When a syringe pump fills, its carriage has to pull the plunger back by the thumb disc. Two of these parts, one above the plunger and one below, hold the disc against the carriage's flat face.

- Discs are from 9 mm wide and 1.5 to 3 mm thick; cross-shaped vanes run forward from the middle.
- Each part is held by two M4 screws, 68 mm apart, that slide up and down in slots in the carriage. Thumb nuts behind draw them tight.
- Pull: 60 N, normally shared by both parts. On the largest syringe one takes it alone.
- No play between disc and carriage, whatever the disc's thickness.
- At the front end of travel, 4.1 mm is free ahead of a 2 mm disc.
- The nuts are 13 mm across and should set how close the two parts come.
- 600 a year; the shop laser-cuts plastics and has no moulds.

Discs vary in thickness, so this part works as a spring. It lies across the disc's rim, and the nuts pull its ends down to the carriage. That bends it by the disc's thickness and leaves no play.

It must bend at each change of syringe, so it is laser-cut from tough PET rather than brittle acrylic. The sheet is 4 mm, which just fits the room ahead. As a beam 13 mm wide over 68 mm, loaded at its middle, it presses with 48EI/L³ = 30 N per mm, taking E as 2800 MPa. A 2 mm disc gives about 59 N, twice the shared pull. One part alone lets a 1.5 mm disc lift by 0.5 mm at the full 60 N. Stress is 29 MPa, or 44 on a 3 mm disc, against a yield near 50.

The middle bows 3.6 mm away from the plunger to clear the vanes. At 13 mm wide, as the nuts are, two parts close to a 7.2 mm opening, so a 9 mm disc is still caught.

The model, in build123d:

```python
"""Keeper. A bar whose bow clears the plunger's vanes and laps over the rim of its disc."""

from build123d import *

KEEPER_T = 4
M4_CLEAR = 4.5
THUMB_D = 13
KEEPER_Y = 34
KEEPER_W = THUMB_D
BOW_HALF = 10
BOW_RISE = 4
BOW_BLEND = 5


def row_of(count, pitch, y=0):
    return [((k - (count - 1) / 2) * pitch, y) for k in range(count)]


def holes(d, spots):
    """Plain through holes in the piece that is being built."""
    with Locations(*spots):
        Hole(d / 2)


def bowed(y, way):
    return [(way * KEEPER_Y, y), (way * BOW_HALF, y), (0, y + BOW_RISE), (-way * BOW_HALF, y), (-way * KEEPER_Y, y)]

with BuildPart() as keeper:
    with BuildSketch() as outline:
        Polygon(*bowed(-KEEPER_W / 2, -1), *bowed(KEEPER_W / 2, 1), align=None)
        fillet([v for v in outline.vertices() if abs(v.X) < KEEPER_Y - 1], BOW_BLEND)
        with Locations(*row_of(2, 2 * KEEPER_Y)):
            Circle(KEEPER_W / 2)
    extrude(amount=KEEPER_T)
    holes(M4_CLEAR, row_of(2, 2 * KEEPER_Y))

result = keeper.part
```
